Design the screw that moves a syringe carriage up and down. Thrust is about 200 N, 300 N at stall, either way; torque reaches 0.54 N m and speed 450 rpm. It lives inside a laboratory instrument where damp and acid vapour occur.

Heights are from the top of the lower bearing:
- lower 625 bearing (bore 5, width 5), from -5 to 0; it only steadies the screw
- bought spring-loaded nut, Tr8x4 with 2 mm pitch and two starts, working between 5.5 and 97
- upper pair of 625 bearings, inner rings from 125.45 to 135.45; these take the thrust
- spacer, then a pulley with a 5 mm bore from 139.5 to 155.5, its M3 set screw at 152
- a 0.5 mm disc, then an M5 lock nut up to 162.2

The nut is already in the carriage when the screw goes in from above. Two per instrument, 2,000 a year.

Everything on this piece is round about one axis, so I turn it from bar and mill one flat. Stainless 303 cuts cleanly and stands the vapour.

The thread is Tr8x4 with two starts and runs to 116, past the nut's highest point. It ends in a relief 5.4 across, and a plain collar of 8 mm follows, whose upper face at 125.45 carries the inner rings. Nothing above the collar is thicker than 5 mm, so bearings, pulley and disc go on from above. The lower end is smaller than the thread's root, so the screw can be turned down through the nut.

The 5 mm end carries thrust and torque. At stall the thrust puts 300 / 14.2 = 21 MPa on the M5 thread under the lock nut, and 0.54 N m gives 22 MPa of shear in the shaft below the pulley. Both are low.

The lower journal is 5.005, a light press in its bearing. A flat from 149 to 154, 2 mm from the axis, takes the pulley's set screw. The shaft ends at 163.5, just beyond the lock nut.

CAD program (build123d, mm):

```python
"""Lead screw."""

from math import radians, tan
from build123d import *

BASE_Z = 10
SHEET = 1.5
BASE_TOP = BASE_Z + SHEET
BLOCK_T = 12
TOP_BLOCK_Z = 146
SHELF_Z = TOP_BLOCK_Z + BLOCK_T
BEARING_BORE = 5
BEARING_W = 5
SHIM_T = 0.1  # between the upper pair's outer rings: the lock nut draws the inner rings together and preloads the balls
TOP_SEAT = 2 * BEARING_W + SHIM_T
LOW_BEARING_Z, TOP_BEARING_Z = BASE_TOP + BLOCK_T - BEARING_W - 1, SHELF_Z - TOP_SEAT + SHIM_T / 2
THREAD_D, THREAD_ROOT, THREAD_PITCH, THREAD_STARTS, THREAD_TIP, THREAD_FLANK = 8, 5.5, 2, 2, 0.6, 15  # ISO 2904 Tr8x4 P2
THREAD_L, LEAD = 116, THREAD_STARTS * THREAD_PITCH
PULLEY_Z = SHELF_Z + 4
PULLEY_H = 16
PULLEY_SET = 12.5
SHAFT_FLAT = 2
DISC_Z = PULLEY_Z + PULLEY_H
SCREW_TOP = DISC_Z + 8


def half_section(points):
    """A closed half section from (diameter, z) corners; a third number is the radius of the arc that ends there."""
    with BuildSketch(Plane.XZ) as section:
        with BuildLine():
            for a, b in zip(points, [*points[1:], points[0]]):
                ends = (a[0] / 2, a[1]), (b[0] / 2, b[1])
                if len(b) > 2:
                    RadiusArc(*ends, b[2])
                else:
                    Line(*ends)
        make_face()
    return section.sketch


def solid_round(profile):
    return half_section([(0, profile[0][1]), *profile, (0, profile[-1][1])])


THREAD_FOOT = LOW_BEARING_Z + BEARING_W
SCREW_COLLAR, SCREW_END = TOP_BEARING_Z - THREAD_FOOT, SCREW_TOP - THREAD_FOOT
SCREW_FLAT_Z = PULLEY_Z + PULLEY_SET - 0.5 - THREAD_FOOT
SCREW_FLAT_L = 5
SCREW_FOOT = [(BEARING_BORE - 0.8, -BEARING_W - 1), (BEARING_BORE + 0.005, -BEARING_W - 0.6), (BEARING_BORE + 0.005, 0), (THREAD_ROOT + 0.5, 0), (THREAD_D, 1)]
SCREW_RELIEF = [(THREAD_D, THREAD_L), (THREAD_ROOT - 0.1, THREAD_L), (THREAD_ROOT - 0.1, THREAD_L + 1.5 * LEAD), (THREAD_D, THREAD_L + 1.5 * LEAD)]
SCREW_HEAD = [(THREAD_D, SCREW_COLLAR), (BEARING_BORE, SCREW_COLLAR), (BEARING_BORE, SCREW_END - 0.6), (BEARING_BORE - 1.2, SCREW_END)]


def thread_turn(inner, outer, play=0):
    """One turn of the lead thread's groove, between two diameters."""
    flank = [(d / 2, THREAD_TIP / 2 - play + (d - THREAD_ROOT) / 2 * tan(radians(THREAD_FLANK))) for d in (inner, outer)]
    with BuildPart() as groove:
        with BuildLine() as turn:
            Helix(LEAD, LEAD, THREAD_ROOT / 2)
        with BuildSketch(Plane.XZ):
            Polygon(*[(r, -z) for r, z in flank], *flank[::-1], align=None)
        sweep(path=turn.line, is_frenet=True)
    return groove.part


def thread_turns(counts, foot=0):
    return Locations(*[Location((0, 0, foot + THREAD_PITCH * k - 0.7), (0, 0, 30)) for k in counts])


groove = thread_turn(THREAD_ROOT, THREAD_D + 0.2)
with BuildPart() as screw:
    revolve(solid_round(SCREW_FOOT + SCREW_RELIEF + SCREW_HEAD), Axis.Z)
    with thread_turns(range(1 - THREAD_STARTS, THREAD_L // THREAD_PITCH + 1)):
        add(groove, mode=Mode.SUBTRACT, clean=False)
    with Locations((SHAFT_FLAT + 1, 0, SCREW_FLAT_Z)):
        Box(2, THREAD_D, SCREW_FLAT_L, mode=Mode.SUBTRACT)

result = screw.part
```
